Flat heaters are clamped under a vacuum pump's boiler. Neither heater nor clamp is perfectly flat, and a heater that loses contact burns out. This piece goes between them and evens out the pressure. Positions are x outward from the pump's axis along the heater's middle, and y across.
- Heater: a band 9 mm wide, looping from terminals at (185, ±42) in to x = 78 and out to x = 237, within y = ±103.
- Three M12 studs at (118, 0) and (200, ±70) pull the clamp up with about 45 kN in all.
- Terminal posts are 10 mm across; keep clear.
- Six heaters fill the circle, 60° each; the skirt's radius is 271.
- Up to 550 °C. Renewed at each heater change.
- 900 a year, plus spares.

This is a piece meant to yield, so it is thin: 0.5 mm stainless, which stands the heat and costs little to throw away. The flat side lies on the heater. The other side has five long dimples and a short one, 1.2 mm high with 45° flanks, which the clamp flattens where it touches first, so high spots give way and the rest still gets pressed.

The long dimples measure 78 mm and run across the heater's legs, one near the inner end and two pairs further out, which spreads the pressure along the loop, except at its outer end. There the heater runs across at x = 232, and the outer pair, at x = 219, stops about 6 mm short of it. Alone, the long dimples would leave about 140 mm of heater from one crossing to the next, against 85 mm at most elsewhere, and this stretch could lose contact and burn out. So a sixth dimple lies along x at (232, 0), of the same width and height but 16 mm long, and halves that stretch to 70 mm.

The outline is a six-sided sector from x = 62 to 244 that covers the whole heater and leaves about 7 mm to its neighbours. Five 14 mm holes clear the studs and the terminal posts. Holes, outline and dimples are all made in one run on a turret punch press; the short dimple takes a forming tool of its own.

CAD program (OpenSCAD, mm):

```openscad
// Crush plate.

$fn = 96;

SECTOR = [[62, 32], [208, 116], [244, 40]];
STUDS = [[118, 0], [200, 70], [200, -70]];
STUD_HOLE = 14;
CRUSH_T = 0.5;
DIMPLE = [76, 3, 1.2];  // long, wide, high
DIMPLES = [[96, 0], [160, 44], [160, -44], [219, 44], [219, -44]];
SHORT_DIMPLE = [232, 0];  // lies along x, across the heater's outer run
SHORT_LONG = 14;  // 16 at the foot, as the long ones are 78

function mirrored(half) =
    concat(half, [for (i = [len(half) - 1 : -1 : 0]) [half[i].x, -half[i].y]]);

TERMINALS = mirrored([[185, 42]]);
SECTOR_HOLES = concat(STUDS, TERMINALS);

eps = 0.01;

module sector_plate(thick) {
    linear_extrude(thick)
        difference() {
            polygon(mirrored(SECTOR));
            for (p = SECTOR_HOLES)
                translate(p) circle(d = STUD_HOLE);
        }
}

// A slot along y with 45 degree flanks, on a foot that reaches eps below z = 0
module dimple(long) {
    wide = DIMPLE[1];
    high = DIMPLE[2];
    hull()
        for (y = [-1, 1] * (long - wide) / 2)
            translate([0, y, 0]) {
                cylinder(h = high, r1 = wide / 2 + high, r2 = wide / 2);
                translate([0, 0, -eps])
                    cylinder(h = eps, r = wide / 2 + high);
            }
}

module dimples() {
    for (p = DIMPLES)
        translate(p) dimple(DIMPLE[0]);
    translate(SHORT_DIMPLE) rotate(90) dimple(SHORT_LONG);
}

difference() {
    union() {
        sector_plate(CRUSH_T);
        translate([0, 0, CRUSH_T]) dimples();
    }
    dimples();
}
```
